Holds ten thermocouple pins apart in a vacuum wall. Heights are from its chamber side; angles are from a key.

- It joins a Kovar sleeve, 17.5 bore and 18.5 outside, whose end is at height 3.5.
- Pins of 1.42: eight on a 12.7 circle, the first at 22.5°; two on the key's line, 2.6 either side of centre. They expand more than the insulator and must slide.
- Each pin is sealed by a metal cap with a 2.8 rim, seated at height 7.5.
- A steel shell of 23.8 bore surrounds it above the sleeve without touching. Its key, 1.5 wide, reaches in to radius 10.9 and down to height 4.6, and must fit one way only.
- 1 GΩ at 500 V; 27 N of air pressure towards the chamber.
- No gas pockets; 450 °C bake, joints made near 920 °C.
- 400 a year.

Dense alumina insulates, stands the furnace and takes a metallised coat for brazing. The shape has no undercuts, so it is pressed and fired. Firing scatters sizes by about 1%, so the braze faces and the head's rim are ground.

A 17.42 stem leaves a braze gap of 0.04 in the sleeve. The head, 23.4 across and 3 thick, rests on the sleeve's end, so air pressure pushes it onto its seat. It clears the shell by 0.2 a side.

The pin bores are 1.7, which leaves 0.14 round each pin, open to the chamber. Each cap gets a boss 1 high and 3 across at the top, so filler stays on it. The nearest pins are 4.07 apart, which gives 2.8 of creepage between boss tops; on a flat face it would be 1.07 at the same width of filler. A keyway 1.8 wide and 1.1 deep takes the key with 0.15 a side.

CAD program (build123d, mm):

```python
"""Insulator. stock: left as fired on the stem, under and round the head and on the bosses, to be ground off."""

from math import cos, radians, sin
from build123d import *

PORT_D = 18.6  # takes the sleeve
LIP = 0.5
SLEEVE_PLAY = 0.1  # outlasts plating and furnace
SEAT_PLAY = 0.08  # with the coats on, the braze gap is about 0.04 a side when the filler flows
HEAD_PLAY = 0.4  # the shell grows and bends without touching the ceramic
SLEEVE_D = PORT_D - SLEEVE_PLAY
SEAT_D = SLEEVE_D - 2 * LIP
SHELL_BORE = 23.8
KEY_W = 1.5
STEM_D, STEM_H, INSULATOR_CHAMFER = SEAT_D - SEAT_PLAY, 3.5, 0.4
HEAD_D, HEAD_T = SHELL_BORE - HEAD_PLAY, 3
KEYWAY_W, KEYWAY_DEPTH = KEY_W + 0.3, 1.1  # also sets the braze jig, and so the polarity
BOSS_FOOT_D, BOSS_D, BOSS_H = 3.3, 3, 1  # one under each cap: 2.8 of creepage between neighbours at least
INSULATOR_T = STEM_H + HEAD_T + BOSS_H
PIN_ROOM = 1.7  # the pin grows freely in this bore, which vents to the chamber
PIN_CIRCLE, OUTER_PINS, INNER_PITCH = 12.7, 8, 5.2
PIN_ANGLES = [(k + 0.5) * 360 / OUTER_PINS for k in range(OUTER_PINS)]
PINS = [(PIN_CIRCLE / 2 * cos(a), PIN_CIRCLE / 2 * sin(a)) for a in map(radians, PIN_ANGLES)]
PINS += [(INNER_PITCH / 2, 0), (-INNER_PITCH / 2, 0)]
UP = (Align.CENTER, Align.CENTER, Align.MIN)
stock = 0

with BuildPart() as insulator:
    Cylinder(STEM_D / 2 + stock, STEM_H, align=UP)
    with Locations((0, 0, STEM_H - stock)):
        Cylinder(HEAD_D / 2 + stock, HEAD_T + stock, align=UP)
    rims = insulator.edges().filter_by(GeomType.CIRCLE).sort_by(Axis.Z)
    chamfer([rims[0], rims[-1]], INSULATOR_CHAMFER + stock)
    with Locations((HEAD_D / 2, 0)):
        Box(2 * KEYWAY_DEPTH, KEYWAY_W, INSULATOR_T, align=UP, mode=Mode.SUBTRACT)
    with Locations(Plane.XY.offset(STEM_H + HEAD_T)), Locations(*PINS):
        Cone(BOSS_FOOT_D / 2, (BOSS_D - stock * (BOSS_FOOT_D - BOSS_D) / BOSS_H) / 2, BOSS_H + stock, align=UP)
        Hole(PIN_ROOM / 2)

result = insulator.part
```
